A small box on a prosthetic socket presses or shakes the wearer's skin. This part holds its motor and guides its slider. Origin on the socket's flat pad: x outward, y across, z up the arm.

- Pad: 22 mm window centred at z 13; M2 inserts at y ±9, z −9.
- Motor: 12 wide, 10 thick, shaft along z at x 6.3, front face at z 6.8; its square gearbox is 9 long.
- Slider: plate 2 thick and 16.4 wide at z 13, spanning x 0.5 to 13.5 when drawn back. It moves up to 10 mm inward, with 9 N in mid-stroke and 21.5 N at either end.
- Slider of the box that shakes: as thick and wide, spanning x −3.5 to 12.8 when drawn back, with a round 15 mm head from x −3.2 inward. It moves 1 mm.
- A 14.4 mm disc turns on the shaft, from 1 mm above the motor's face.
- Snap-on cover: inside 24 × 35, 13.8 deep. Beads on its long sides stand 0.65 proud, 1.1 to 1.4 above the pad, from z −3 to 5.
- Reach into the window: 7 mm at most.
- Sweat; 24 a year.

Motor seat, slider guide and cover catch all have to fit in one 24 mm wide box, so I print them as one piece in PA12.

A 1.2 mm plate carries two cheeks that leave 0.1 mm on each side of the motor. That gap takes glue: nothing else keeps the motor from lifting off the plate as the skin pushes back, or from sliding away from its lips. Lips 0.9 mm thick stop its front face and stay just under the disc. Above them stand two rails, 15 mm apart, so the 14.4 mm disc turns between them. Each rail has a groove 0.9 mm deep and 2.4 mm high, which gives the slider 0.2 mm of play on every side.

At full stroke the slider's outer end is only 3.5 mm above the pad. Rails that ended at the pad would hold just that much. I carry them 6.5 mm into the window, so 10 mm of the slider stays between them sideways. Inside the window they are narrower, which leaves 1 mm to its round edge.

Sloped ledges low on the cheeks take the cover's beads. Two 2.4 mm holes pass the screws.

CAD program (OpenSCAD, mm):

```openscad
// Tactor carrier.

$fn = 96;

BOX_SIZE = [14.8, 26, 37];
BOX_WALL = 1;
WINDOW_Z = 13;
TACTOR_FACE = 6.8;
TACTOR_SCREWS = [[9, -9], [-9, -9]];
SLIDER_HALF = 8.2;
SLIDER_THICK = 2;
RAIL_REACH = 6.5;

width = BOX_SIZE[1];
height = BOX_SIZE[2];
half = width / 2 - BOX_WALL - 0.15;
top = height / 2 - BOX_WALL - 0.15;
lip = SLIDER_HALF - 0.7;
corner = 1.8;
eps = 0.01;

// Extrudes a (y, z) profile along X
module prism_x(start, end) {
    translate([start, 0, 0])
        rotate([90, 0, 90])
            linear_extrude(end - start)
                children();
}

// A box between pairs of x, y and z
module block(xs, ys, zs) {
    prism_x(xs[0], xs[1])
        polygon([[ys[0], zs[0]], [ys[1], zs[0]], [ys[1], zs[1]], [ys[0], zs[1]]]);
}

module plate() {
    prism_x(0, 1.2)
        hull() {
            translate([-half, TACTOR_FACE - 1])
                square([2 * half, 1]);
            for (side = [1, -1])
                translate([side * (half - corner), corner - top])
                    circle(corner);
        }
}

module ledge() {
    translate([0, 0, -4])
        linear_extrude(10)
            polygon([
                [-eps, half - 0.65],
                [1.35, half - 0.65],
                [3, half + 1],
                [-eps, half + 1]
            ]);
}

// Holds the motor and guides the slider
module carrier() {
    difference() {
        union() {
            plate();
            for (side = [1, -1]) {
                block([0, 11], [side * 6.1, side * half], [-3.5, TACTOR_FACE]); // cheek
                block([0, 12.4], [side * lip, side * 10.6], [TACTOR_FACE, WINDOW_Z + 2.3]); // rail
                block([-2.5, 0], [side * lip, side * 9.7], [WINDOW_Z - 2.3, WINDOW_Z + 2.3]);
                block([-RAIL_REACH, -2.5], [side * (SLIDER_HALF + 0.2), side * 9.7], [WINDOW_Z - 2.3, WINDOW_Z + 2.3]);
                block([0, 11], [side * 4.5, side * lip], [TACTOR_FACE, TACTOR_FACE + 0.9]); // stop for the gearbox
            }
        }

        // ledge for the cover's bead
        ledge();
        mirror([0, 1, 0]) ledge();

        // slot for the slider
        block(
            [-3, 14],
            [-(SLIDER_HALF + 0.2), SLIDER_HALF + 0.2],
            [WINDOW_Z - SLIDER_THICK / 2 - 0.2, WINDOW_Z + SLIDER_THICK / 2 + 0.2]
        );

        for (p = TACTOR_SCREWS)
            translate([-eps, p[0], p[1]])
                rotate([0, 90, 0])
                    cylinder(d = 2.4, h = 2 + eps);
    }
}

carrier();
```
